- Covers the cylinder of a carried 34 cc engine, keeps hands off hot parts and holds the cooling air to the fins.
- Datum: where crank and cylinder axes cross; x rearward, y right, z up.
- Cylinder: x ±31, y ±33, fins up to z 105, plug boss up to z 113; about 180 °C.
- Fan housing: an arched plate at x -36 to -33, 123 mm wide at most, top at z 120. A rim along its arch runs forward to x -48. Air must not pass round it.
- Heat shield, right: reaches y 82 at z 77. Exhaust leaves rearward beneath it.
- Muffler, under the shield: x ±32, z 19 to 91, outer face at y 75, screw heads out to y 81; about 300 °C. Its 11 mm tail pipe runs rearward at y 65, z 52, and ends at x 60.
- Carburettor, left: 42 mm wide, up to z 78, passing outward through the cover's side.
- Plug: axis through z 86.6, leaning 35 degrees left; a 26 mm socket must reach it. A rubber surround fills the opening.
- M5 screws along x: y ±44, z 56, seats at x -64.25; and y -20, z 56, seat at x 44.9.
- Fitted from above; outdoor use; 40,000 a year.

A large shell close to a hot engine calls for a stiff plastic that stands heat. I use PA6-GF30, injection-moulded with an even 2.5 mm wall.

The body is a hood over the cylinder, joined to a lower arch in front. The rim of the fan housing's plate enters the arch by 3 to 4 mm, about 1 mm from its wall, so little air slips past it. The hood reaches further out on the right than on the left, to clear the heat shield, and its right skirt hangs lower, to z 5.

The bottom is open, so the cover drops on from above. Cutouts free the carburettor on the left and the exhaust at the rear. Five slots, about 5.4 mm wide at the wall, let hot air out at the top right.

Hands must not reach the 300 °C muffler. A skirt that ended at z 33 would leave 14 mm of it hanging below, so the right skirt runs straight down to z 5, its front end too. That end leans in toward the round fan housing, or a gap of up to 10 mm would open there; about 6 mm are left.

The cover can't close the rest itself, because it drops on from above. The muffler lies 14 mm inside the rear cutout, which is up to 65 mm wide, and stands over the open bottom. So I ask for two grilles of the same plastic as new pieces, screwed on once the cover is in place. The engine must not be sold without them.

One, about 75 x 95 mm, closes the rear cutout and the gap below it beside the crankcase, 10 mm clear of the tail pipe. Above the crankcase, left of y 54, it ends at z 42 with a lip forward to x 41. Its left edge tucks behind the cutout's edge. The other, about 97 x 58 mm, closes the bottom from the crankcase out to the skirt, 14 mm under the muffler, or fingers hooked under the skirt would touch it. It has a lug inside each end of the skirt, which holds two M4 nuts. Two screws enter them through the skirt's front end, and two through the rear grille and the skirt's rear end, at y 88, z 12 and 36. Slots are at most 6 mm wide, and the bars between them at most 3 mm, because the cooling air also leaves through the rear cutout.

The tail pipe's end stands 12 mm out of the cover and stays bare, about 4 cm² of hot steel.

The plug opening is about 27 x 53 mm at the wall. Its length lets a 26 mm socket enter at the plug's slant.

All three screws run along the crank. Their pads cross the mould's opening direction, so a slide at each end forms them. The slides form the holes for the grilles' screws too.

The part in FreeCAD (millimetres):

```python
"""Engine cover."""

from math import cos, radians, sin, sqrt, tan

import FreeCAD as App
import Part
from FreeCAD import Vector

fan_rim = 69
cover_screws, cover_seat, cover_edge, cover_skirt = [(-44, 56), (44, 56)], 64.25, 48, 5
rear_screw, rear_seat, rear_face = (-20, 56), 44.9, 48.5  # the cover's third screw
grille_screws = [(88, 12), (88, 36)]  # M4, through both ends of the skirt

hood_arch = [((80, 29), 168), ((11, 5), 134), ((-53, 26), 153)]  # centre and radius of each arc
bulge_arch = [((135, 37), 200), ((0, 56), 68), ((-135, 37), 200)]

X = Vector(1, 0, 0)


def rectangle(w, h, r, at, z):
    """The outline of a rectangle with corners of radius r, at height z."""
    x, y = w / 2 - r, h / 2 - r
    corners = [Vector(at[0] + i * x, at[1] + j * y, z) for i, j in [(1, 1), (-1, 1), (-1, -1), (1, -1)]]
    if not r:
        return Part.makePolygon(corners + corners[:1])
    arcs = [Part.makeCircle(r, c, Vector(0, 0, 1), 90 * i, 90 * i + 90) for i, c in enumerate(corners)]
    edges = []
    for i, arc in enumerate(arcs):
        following = arcs[(i + 1) % 4]
        edges += [arc, Part.makeLine(arc.Vertexes[-1].Point, following.Vertexes[0].Point)]
    return Part.Wire(edges)


def pad(w, h, r, at, z0, z1, draft=0):
    """Extrudes a rectangle with corners of radius r from z0 to z1, narrowing by the draft."""
    inset = abs(z1 - z0) * tan(radians(draft))
    end = rectangle(w - 2 * inset, h - 2 * inset, r - inset if r else 0, at, z1)
    return Part.makeLoft([rectangle(w, h, r, at, z0), end], True, True)


def arc_about(centre, start, end):
    """The shorter arc about the centre from start to end."""
    middle = ((start + end) * 0.5 - centre).normalize() * (start - centre).Length
    return Part.Arc(start, centre + middle, end).toShape()


def upper_crossing(a, ra, b, rb):
    """Where the circles of radius ra about a and rb about b cross, b being on the -y side of a."""
    d = b - a
    span = d.Length
    d.normalize()
    reach = (ra**2 - rb**2 + span**2) / (2 * span)
    return a + d * reach + d.cross(X) * sqrt(ra**2 - reach**2)


def arch_section(arch, t, corner):
    draft = radians(1)
    centres, walls = [], []
    for (y, z), r in arch:
        # Below its centre each arc runs on straight, 1 degree outward, so that the mould's core comes out
        side = 1 if y < 0 else -1
        foot = Vector(0, y + side * 100 * tan(draft), z - 100)
        centre = foot + Vector(0, -side * sin(draft), cos(draft)) * 100
        out = Vector(0, side * cos(draft), sin(draft)) * (r - t)
        centres.append(centre)
        walls.append((foot + out, centre + out))

    edges = []
    start = walls[0][1]
    for i in range(2):
        a, b = centres[i], centres[i + 1]
        ra, rb = arch[i][1], arch[i + 1][1]
        c = upper_crossing(a, ra - corner, b, rb - corner)
        p = a + (c - a).normalize() * (ra - t)
        q = b + (c - b).normalize() * (rb - t)
        edges += [arc_about(a, start, p), arc_about(c, p, q)]
        start = q
    edges.append(arc_about(centres[2], start, walls[2][1]))
    edges += Part.makePolygon([walls[2][1], walls[2][0], walls[0][0], walls[0][1]]).Edges
    return Part.Face(Part.Wire(edges))


def hood(t, arch=hood_arch, front=-48.5, rear=48.5, corner=14, edge=7, fall=6):
    """The cover's outer body, or the one t inside it."""
    lean = 160 * tan(radians(1))
    profile = [(front + t, 0), (rear - t, 0), (rear - t - lean, 160), (front + t + lean, 160), (front + t, 0)]
    ends = Part.Face(Part.makePolygon([Vector(x, -130, z) for x, z in profile])).extrude(Vector(0, 260, 0))

    section = arch_section(arch, t, corner)
    section.translate(Vector(-90, 0, 0))
    body = section.extrude(Vector(180, 0, 0))
    body.rotate(Vector(0, 0, 0), Vector(0, 1, 0), fall)
    body = body.common(ends).Solids[0]

    faces = sorted(body.Faces, key=lambda f: f.CenterOfMass.x)
    rims = [e for f in (faces[0], faces[-1]) for e in f.Edges if not isinstance(e.Curve, Part.Line)]
    return body.makeFillet(edge - t, rims)


def cover_body(t):
    return hood(t).fuse(hood(t, bulge_arch, -67.85, 0, 40, 9, 0))


def cover_cutouts():
    """What is open below the cover's lower edge: the crankcase, the carburettor and the way out for air and exhaust."""
    crankcase = pad(200, 200, 0, (0, -20.2), 0, cover_edge, 12)  # its right side leans in along the round fan housing
    return crankcase.multiFuse([
        pad(210, 300, 0, (0, 0), -1, cover_skirt),
        pad(54, 40, 3, (0, -85), cover_edge - 1, 84, 3),
        pad(20, 58, 3, (48, 46), cover_edge - 1, 100, 3),
        pad(20, 30, 3, (48, 69), cover_skirt - 1, 70, 2),
    ])


def post(d, h, at, direction):
    """A screw post that narrows by 3 degrees."""
    return Part.makeCone(d / 2, d / 2 - h * tan(radians(3)), h, at, direction)


cover = cover_body(0).cut(cover_body(2.5))

for y, z in cover_screws:
    front_pad = Part.makeBox(1.5, 11, 14, Vector(-cover_seat - 1.5, y - 11 / 2, z - 1 - 14 / 2))
    front_post = post(15.5, fan_rim - cover_seat - 1.5, Vector(-cover_seat - 1.5, y, z), -X)
    front_hole = Part.makeCylinder(5.5 / 2, fan_rim - cover_seat, Vector(-fan_rim, y, z), X)
    cover = cover.fuse(front_pad).fuse(front_post).cut(front_hole)

y, z = rear_screw
rear_pad = Part.makeBox(1.5, 13, 14, Vector(rear_seat, y - 13 / 2, z - 1 - 14 / 2))
rear_post = post(13, rear_face - rear_seat - 1.5, Vector(rear_seat + 1.5, y, z), X)
rear_hole = Part.makeCylinder(5.5 / 2, rear_face - rear_seat, Vector(rear_seat, y, z), X)
cover = cover.fuse(rear_pad).fuse(rear_post).cut(rear_hole)

cover = cover.cut(cover_cutouts())
for y, z in grille_screws:
    cover = cover.cut(Part.makeCylinder(4.5 / 2, 120, Vector(-60, y, z), X))
for x in range(-24, 25, 12):
    cover = cover.cut(pad(6, 24, 2.5, (x, 46), 150, 118, 1))  # vents
cover = cover.cut(pad(28, 54, 13.5, (0, -41), 150, 95, 1))  # passes a plug socket of 26 once the surround is pulled out

result = cover.removeSplitter()
Part.show(result)
```
